A robot's chain case, open on the side towards the hull, needs a cover that keeps in a little oil and keeps out water. From the sprocket's axis, with u towards the motor and v across, the case's rim has a round nose of 66 mm radius with two flats 64 mm from the axis, at 30° to each side of the nose's middle. From u 0 it widens evenly to 144 mm at u 250, keeps that width and ends at u 318 with 12 mm corners. M5 threads lie at (-60.5, 0), (0, ±60.5), (85, ±59), (150, ±62.5), (232, ±54) and (305, ±36). A gasket squeezed to 1 mm, with a spacer at each screw, lies on the rim. The hull's side is only 8 mm from the rim, and the screws' heads are 2.75 mm high. There is no pressure inside. Fifty a year, for left and right cases.

The 8 mm to the hull settles the thickness. Gasket and screw heads take 3.75 mm; a 3 mm lid leaves 1.25 mm of air. A lid of 4 mm would leave 0.25 mm, too little beside a welded hull.

So the lid is a flat 3 mm sheet of 5052, laser-cut, deburred and powder-coated. It follows the rim's outline exactly, flats included, so nothing stands out where plugs are screwed into the case's edge.

A thin lid seals only if it is held often. The eleven 5.5 mm holes are at most 86 mm apart, and the spacers stop each screw from dishing the sheet into the gasket.

The outline is symmetrical about the line from sprocket to motor, so the same lid, turned over, fits the left and the right case.

CAD program (CadQuery, mm):

```python
"""Case lid."""

import cadquery as cq

CLEAR = {3: 3.4, 4: 4.5, 5: 5.5, 6: 6.6, 8: 9, 10: 11, 16: 18}
SIDES = (-1, 1)  # left, right
MOTOR_U, CASE_NOSE, BOX_HALF, BOX_R, BOX_CORNER = 259.7, 66, 72, 58, 12
LID_HOLES = [(-60.5, 0), *((u, s * v) for u, v in ((0, 60.5), (85, 59), (150, 62.5), (232, 54), (305, 36)) for s in SIDES)]
LID_T = 3
PLUG_TURN, PLUG_FLAT = 30, 64  # a flat each side of the case's nose: the upper plug gives the oil level, the lower one drains


def case_plate(thickness):
    top = MOTOR_U + BOX_R
    nose = cq.Workplane("XY").circle(CASE_NOSE).extrude(thickness)
    return (
        cq.Workplane("XY")
        .polyline([(0, -CASE_NOSE), (MOTOR_U - 10, -BOX_HALF), (top, -BOX_HALF), (top, BOX_HALF), (MOTOR_U - 10, BOX_HALF), (0, CASE_NOSE)])
        .close()
        .extrude(thickness)
        .edges("|Z")
        .edges(">X")
        .fillet(BOX_CORNER)
        .union(nose)
        .polarArray(PLUG_FLAT + 5, 180 - PLUG_TURN, 2 * PLUG_TURN, 2)
        .rect(10, 40)
        .cutThruAll()
    )


lid = case_plate(LID_T).pushPoints(LID_HOLES).circle(CLEAR[5] / 2).cutThruAll()

result = lid
```
